Under the pad of a finger, this part carries a contact post and hangs from three hinged links. With the origin on the post's axis in the outer face, X toward the knuckle, Z across the finger and Y toward the skin, the hinges' 5 mm flanges seat at X 2.7, Z 6.4; at X −9.0, Z −5.3; and at X 6.9, Z −10.9, all at Y 2.6, with the links leaving at 90°, 210° and 330° from X toward Z and the seats facing 180°, 300° and 60°; each is held by an M2 screw that reaches 4 mm past its seat. The post is 4 mm across at its foot, is clamped by an M2 screw from outside and stands 5.7 mm above its seat; it presses 4 mm into the pad with up to 5 N at up to 45°, while nothing else may touch the skin. Needed: 20 a year, for indoor use.

Three seats at unequal distances from the post ask for three arms of unequal length. I print them in PLA on the flat outer face, so the layers lie in the plane of the arms.

A 4 mm press leaves 5.7 − 4 = 1.7 mm between skin and seat, so height is scarce. The arms have a 4.0 mm spine, which on the two arms toward −Z falls at 45° to 2.3 mm along one rim. They rise to 6 mm only at the lugs. The lug at Z 6.4 lies under the pad, so its ramp is cut into the lug itself.

Each lug is 4 mm thick. A 1.7 mm pilot goes right through, drilled in a jig square to its arm, and the screw forms a thread two diameters long. The load reverses with every stroke, so the tight inside corners have a 1.8 mm radius. The post's screw passes through a 2.2 mm hole.

The part in CadQuery (millimetres):

```python
"""Platform. Origin on the tactor's axis in the outer face; the lugs stand toward the finger, +Y."""

from math import cos, hypot, radians, sin, sqrt
import cadquery as cq

MIDDLE = 26.0  # the finger's middle plane above the floor
M2_CLEAR = 2.2
M2_PILOT, LEAD_IN = 1.7, 0.2  # in plastic, where the screw forms its own thread
SERVO_W = 8.3
SERVO_H = 16.2
SERVO_AXIS = SERVO_W / 2
CASE_H = 12.2
BOSS_H = 5.0
CRANK = 11.5
HUB_H = 3.6
HORN_T = 1.3
HORN_Z = SERVO_H + BOSS_H + 0.2
BALL_DROP = 2.6
SOCKET_L = 13.1
LINK_T = 3.9
LINK_SHORT = 8.7
LINK_LONG = 14.3
EDGE = 0.3
END_PLAY = 0.2
FLANGE_T = 0.5
LEGS = {"front": (0, -1, -1, 210, 10.0), "rear": (1, -1, 1, 330, 7.7), "side": (2, 1, -1, 90, 8.3)}
HUB = cq.Vector(9.1, -26.0, MIDDLE - 1.1)  # the tactor's axis in the platform's outer face
PLATE_T, HINGE_DEPTH, CORNER, SPAN = 2.3, 2.6, 0.5, 30.0  # SPAN: a square that holds the whole platform
LUG_W, LUG_H, LUG_OUT, LUG_IN = 4.0, 6.0, 4.1, 3.3
BAR_Z, BAR_X, KNEE_Z = (-2.5, 2.0), (-0.1, 3.8), 1.4  # edges of the cross bar and of the bar to the rear arm
CROOK_R, ROOT_R = 8.0, 1.8  # the wide and the tight inside corners; the tight ones are eased for the reversing load
SPINE_T, RAMP_L, RAMP_R, STEP_R = 4.0, 2.6, 4.0, 1.0
BEVEL_END = -5.0  # the rear arm's bevel runs out here: the hub is as thick as the spine to its edges
FRAME_H = 9.4


class Leg:
    """The places of one leg's ball, hinge and lug, with the platform square to the body."""

    def __init__(self, row, up, way, heading, spread):
        rise = LINK_LONG + SOCKET_L
        hinge_y = HUB.y + HINGE_DEPTH
        ball_y = hinge_y + sqrt(LINK_SHORT**2 + rise**2 - spread**2)
        self.ball = cq.Vector(
            (row + 0.5) * SERVO_W + way * sqrt(CRANK**2 - (ball_y - SERVO_AXIS) ** 2),
            ball_y,
            MIDDLE - up * (CASE_H - FRAME_H / 2) + up * (HORN_Z + HUB_H - HORN_T - BALL_DROP),
        )
        self.out = cq.Vector(cos(radians(heading)), 0, sin(radians(heading)))
        self.across = cq.Vector(0, 1, 0).cross(self.out)  # from the link toward its lug
        self.hinge = self.ball - self.out * spread - cq.Vector(0, ball_y - hinge_y, 0)
        self.lug = self.hinge + self.across * (LINK_T / 2 + END_PLAY / 2 + FLANGE_T) - HUB

    def corner(self, out, across):
        """A point of the platform's outline, measured from the hinge on the lug's inner face."""
        point = self.lug + self.out * out + self.across * across
        return point.x, point.z

    def meets(self, across, x=None, z=None):
        """Where an edge of this arm meets an edge of one of the platform's bars."""
        start_x, start_z = self.corner(0, across)
        return self.corner((x - start_x) / self.out.x if z is None else (z - start_z) / self.out.z, across)


legs = {name: Leg(*sizes) for name, sizes in LEGS.items()}
FRONT, REAR, SIDE = legs.values()


def arm_profile(leg, floor, foot, top, radius):
    """An arm seen from its side and drawn right across the platform: floor thick up to foot, then rising to the lug's height at top, both measured inward from the hinge."""
    side = cq.Plane(origin=(leg.lug.x, 0, leg.lug.z), xDir=leg.out, normal=-leg.across)
    return (
        cq.Workplane(side)
        .workplane(offset=-SPAN)
        .polyline([(-SPAN, 0), (SPAN, 0), (SPAN, LUG_H), (-top, LUG_H), (-foot, floor), (-SPAN, floor)])
        .close()
        .extrude(2 * SPAN)
        .edges(cq.selectors.NearestToPointSelector(side.toWorldCoords((-foot, floor, 0)).toTuple()))
        .fillet(radius)
    )


rise, (rim_x, rim_z) = LUG_H - PLATE_T, FRONT.corner(0, LUG_W)
outline = [
    SIDE.meets(0, z=BAR_Z[1]), FRONT.meets(LUG_W, z=BAR_Z[1]), FRONT.corner(LUG_OUT, LUG_W), FRONT.corner(LUG_OUT, 0),
    FRONT.meets(0, z=BAR_Z[0]), (BAR_X[0], BAR_Z[0]), REAR.meets(LUG_W, x=BAR_X[0]), REAR.corner(LUG_OUT, LUG_W),
    REAR.corner(LUG_OUT, 0), REAR.meets(0, x=BAR_X[1]), (BAR_X[1], BAR_Z[0]), SIDE.meets(LUG_W, z=KNEE_Z),
    SIDE.corner(LUG_OUT, LUG_W), SIDE.corner(LUG_OUT, 0),
]
platform = cq.Workplane("XZ").polyline(outline).close().extrude(-LUG_H)
for radius, corners in (
    (CROOK_R, [FRONT.meets(0, z=BAR_Z[0]), (BAR_X[1], BAR_Z[0])]),
    (ROOT_R, [SIDE.meets(0, z=BAR_Z[1]), (BAR_X[0], BAR_Z[0]), REAR.meets(0, x=BAR_X[1])]),
    (CORNER, [leg.corner(LUG_OUT, across) for leg in legs.values() for across in (0, LUG_W)]),
):
    platform = (
        platform.edges("|Y")
        .filter(lambda e: any(hypot(e.Center().x - x, e.Center().z - z) < 0.01 for x, z in corners))
        .fillet(radius)
    )
platform = platform.faces("|Y").edges().chamfer(EDGE)

# room over the spine; the side lug lies under the pad, so its ramp is cut out of it, clear of the skin
room = cq.Workplane("XY").box(SPAN, LUG_H, SPAN, centered=(True, False, True))
for leg in legs.values():
    top = LUG_IN - RAMP_L if leg is SIDE else LUG_IN
    room = room.cut(arm_profile(leg, SPINE_T, top + RAMP_L, top, RAMP_R))
platform = platform.cut(room)

# bevels along the forward rims of the front and the rear arm, which end in a radius at their lugs
rear_bevel = (
    cq.Workplane("ZX", origin=(BAR_X[0] - CORNER, PLATE_T, 2 * BEVEL_END))
    .slot2D(-2 * BEVEL_END, 2 * CORNER)
    .extrude(rise, taper=-45)
)
bevels = (
    cq.Workplane(cq.Plane(origin=(rim_x, PLATE_T, rim_z), xDir=FRONT.across, normal=FRONT.out))
    .polyline([(0, 0), (rise, rise), (-rise, rise)])
    .close()
    .extrude(-SPAN / 2)
    .union(rear_bevel)
)
for leg in legs.values():
    bevels = bevels.cut(arm_profile(leg, PLATE_T, LUG_IN, LUG_IN, STEP_R))
platform = platform.cut(bevels)

platform = platform.copyWorkplane(cq.Workplane("XZ")).cskHole(M2_CLEAR, M2_CLEAR + 2 * LEAD_IN, 90)
# pilot through each lug, in which the hinge screw forms a thread of 2 d
for leg in legs.values():
    platform = platform.copyWorkplane(
        cq.Workplane(cq.Plane(origin=leg.lug, xDir=leg.out, normal=-leg.across))
    ).cskHole(M2_PILOT, M2_PILOT + 2 * LEAD_IN, 90, LUG_W)

result = platform
```
